A vacuum hose needs a transition from its stout end tube to its thin corrugated wall, two per hose and 800 a year. With the face towards the tube as zero, the tube enters 2 mm and is 100.9 mm outside and 98.4 mm inside; the corrugated wall, 0.4 mm of 316L, begins at 7.75 mm in the middle of a crest 122.5 mm across, where its edge runs along the axis as a narrow lip. Clamp claws may reach 0.25 mm past zero, outside 110 mm diameter. The transition passes on 85 N·m of bending, bears the atmosphere against vacuum, sees damp air and tap water, and may leave no crevice on the vacuum side.

The wall starts on a crest, so this piece has to supply the missing half fold: a flank rising from the tube to 122.5 mm, then a quarter-round of 3.25 mm radius that ends square to the seam. I make it 316L, to match the wall and resist the water.

Flank and lip are 0.8 mm thick. That is thin enough to laser weld to a 0.4 mm edge, yet about eight times as stiff as the ply, so the flexing stays in the folds.

At the other end, a band 105 mm across and 2 mm wide holds a 101 mm socket, 2 mm deep. The band stays inside the claws' 110 mm. The tube's end rests on the socket floor, and a weld from inside joins the two flush 98.4 mm bores. A 1.5 mm radius leads the bore into the fold.

It is turned from hollow bar in two set-ups, since the shape is fully round and 800 a year would not repay dies.

CAD program (build123d, mm):

```python
"""Weld ring. Takes the neck in its band, and thins to a lip that meets the ply on the first crest."""

from build123d import *

EDGE = 0.3  # broken edges
CORNER_R = 0.4  # inside corners
NECK_D = 101.6
NECK_WALL = 1.6
BORE = NECK_D - 2 * NECK_WALL
SOCKET_D = 101  # a slip fit on the tube's 100.9 end
PITCH = 11.5
CREST_D = 122.5
BAND_D = 105
BAND_W = 2
ROOT_D = 102
CREST_R = 3.25  # both radii on the air side
ROOT_R = 1
BORE_R = 1.5  # where the bore runs into the first fold
LIP_T = 0.8
RING_SOCKET_L = 2
RING_L = BAND_W + PITCH / 2
FLANK_AT = RING_L - CREST_R
ON_BASE = (Align.CENTER, Align.CENTER, Align.MIN)


def rims(part, *places):
    """The circular edges of a part at each (diameter, z)."""
    circles = part.edges().filter_by(GeomType.CIRCLE)
    return [e for e in circles for d, z in places if abs(2 * e.radius - d) + abs(e.arc_center.Z - z) < 0.01]


with BuildPart() as ring:
    Cylinder(BAND_D / 2, BAND_W, align=ON_BASE)
    Cylinder(ROOT_D / 2, FLANK_AT, align=ON_BASE)
    with Locations((0, 0, FLANK_AT)):
        Cylinder(CREST_D / 2, PITCH, align=ON_BASE)
    with Locations((0, 0, FLANK_AT + LIP_T)):
        Cylinder(CREST_D / 2 - LIP_T, PITCH, align=ON_BASE, mode=Mode.SUBTRACT)
    fillet(rims(ring, (CREST_D - 2 * LIP_T, FLANK_AT + LIP_T)), CREST_R - LIP_T)
    fillet(rims(ring, (CREST_D, FLANK_AT)), CREST_R)
    split(bisect_by=Plane.XY.offset(RING_L), keep=Keep.BOTTOM)
    Hole(BORE / 2)
    Cylinder(SOCKET_D / 2, RING_SOCKET_L, align=ON_BASE, mode=Mode.SUBTRACT)
    fillet(rims(ring, (ROOT_D, BAND_W), (ROOT_D, FLANK_AT)), ROOT_R)
    fillet(rims(ring, (BAND_D, 0), (BAND_D, BAND_W)), EDGE)
    fillet(rims(ring, (BORE, FLANK_AT + LIP_T)), BORE_R)
    fillet(rims(ring, (SOCKET_D, RING_SOCKET_L)), CORNER_R)
    chamfer(rims(ring, (SOCKET_D, 0)), EDGE)

result = ring.part
```
